This nut pulls a flared plastic tube onto a 1 inch flare fitting, at the liquid ports of a chemical pump. The tube is 25.0 mm outside. Its flare opens from 25 to 31 mm over a 4 mm cone, then runs straight for 22 mm. The fitting's thread is 1-7/16-12 UN.

The nut goes over the straight tube, back end first, before the flare is formed, and is captive from then on. One of the two tubes stands upright, and the nut must stay where the fitter pushes it while he lines up the joint. The tube holds up to 5 bar. Hot acids, ammonia and peroxide can reach the nut if the joint weeps, at up to 100 °C. The joint is undone for service. We need 1,200 a year.

The nut has to stand the same chemicals as the tube. PTFE would, but cannot be injection moulded, so I use PFA. At 1,200 a year a mould with an unscrewing core pays for the internal thread.

The 3.5 mm back wall pulls on the flare through a bevel with the cone's own slope. At 5 bar the joint pushes apart with 0.5 x 755 = 377 N, which shears that wall at 377/(π x 27.2 x 3.5) = 1.3 MPa, before tightening load.

The 34 mm chamber clears the 31 mm flare and lies just under the thread's crests, so the core can unscrew. The flare ends about 28 mm from the nut's back, and the 38 mm length leaves 10 mm of thread beyond it.

The bore is 25.7 mm, loose on the tube. Three nibs on a 24.9 mm circle grip it by 0.1 mm and hold the nut up. They end just short of the flare's cone when the nut is tight. Sixteen outside ribs give grip.

The part in CadQuery (millimetres):

```python
"""Flare nut."""

import math

import cadquery as cq

LEAD_IN = 0.5  # at the mouth of the bore, in the nut's back
TUBE_D = 25
NUT_D = 42
NUT_RIB_D = 44.5
NUT_L = 38
NUT_BACK = 3.5
NUT_RIBS = 16
NUT_THREAD = 36.51
NUT_THREAD_L = 20
NUT_BORE, NUT_THROAT, NUT_CHAMBER = 25.7, 2, 34  # the chamber lies under the thread's crests, so that the core unscrews
NIBS, NIB_W, NIB_L, NIB_D = 3, 4, 0.8, TUBE_D - 0.1  # nibs in the bore spring the tube's wall in: about 3 N of friction holds the nut's 0.4 N
NUT_BEVEL = 2
DRAFT = math.tan(math.radians(0.5))


def turned(*points):
    """A body of revolution about z, from (diameter, z) corners."""
    return (
        cq.Workplane("XZ")
        .polyline([(d / 2, z) for d, z in points])
        .close()
        .revolve(360, (0, 0, 0), (0, 1, 0))
    )


def flare_nut_room():
    """What the unscrewing core forms; a fixed pin forms the nibs, which stay clear of the flare when the nut is tight."""
    thread_end = NUT_L - NUT_THREAD_L
    return turned((0, NUT_THROAT), (NUT_BORE, NUT_THROAT), (NUT_BORE, NUT_BACK - 1), (NUT_BORE + 1.5, NUT_BACK), (NUT_CHAMBER - 1.5, NUT_BACK), (NUT_CHAMBER - 0.3, NUT_BACK + 0.6),
                  (NUT_CHAMBER, thread_end - 1), (NUT_THREAD, thread_end), (NUT_THREAD, NUT_L), (0, NUT_L))


nut = turned((0, 0), (NUT_D - 2 * NUT_L * DRAFT, 0), (NUT_D, NUT_L), (0, NUT_L))
nut = nut.faces("<Z").edges().fillet(2)

rib_l = NUT_L - 6
rib = (
    cq.Workplane("XY", origin=(NUT_RIB_D / 2 - 1.5, 0, NUT_L))
    .rect(3, 4.5)
    .workplane(offset=-rib_l)
    .rect(3 - 2 * rib_l * DRAFT, 4.5 - 2 * rib_l * DRAFT)
    .loft(ruled=True)
)
for i in range(NUT_RIBS):
    nut = nut.union(rib.rotate((0, 0, 0), (0, 0, 1), i * 360 / NUT_RIBS))

nut = nut.cut(turned((NUT_RIB_D, NUT_L - NUT_BEVEL), (NUT_RIB_D + 2, NUT_L - NUT_BEVEL), (NUT_RIB_D + 2, NUT_L), (NUT_RIB_D - 2 * NUT_BEVEL, NUT_L)))
nut = nut.cut(flare_nut_room())
nut = nut.cut(turned((0, 0), (NUT_BORE + 2 * LEAD_IN, 0), (NUT_BORE, LEAD_IN), (NUT_BORE, NUT_THROAT), (0, NUT_THROAT)))

nib = turned((NUT_BORE, LEAD_IN), (NUT_BORE + 1, LEAD_IN), (NUT_BORE + 1, NUT_THROAT), (NIB_D, NUT_THROAT), (NIB_D, NUT_THROAT - NIB_L))
nib = nib.intersect(cq.Workplane("XY").box(NUT_D, NIB_W, NUT_L, centered=(False, True, False)))
for i in range(NIBS):
    nut = nut.union(nib.rotate((0, 0, 0), (0, 0, 1), i * 360 / NIBS))

result = nut
```
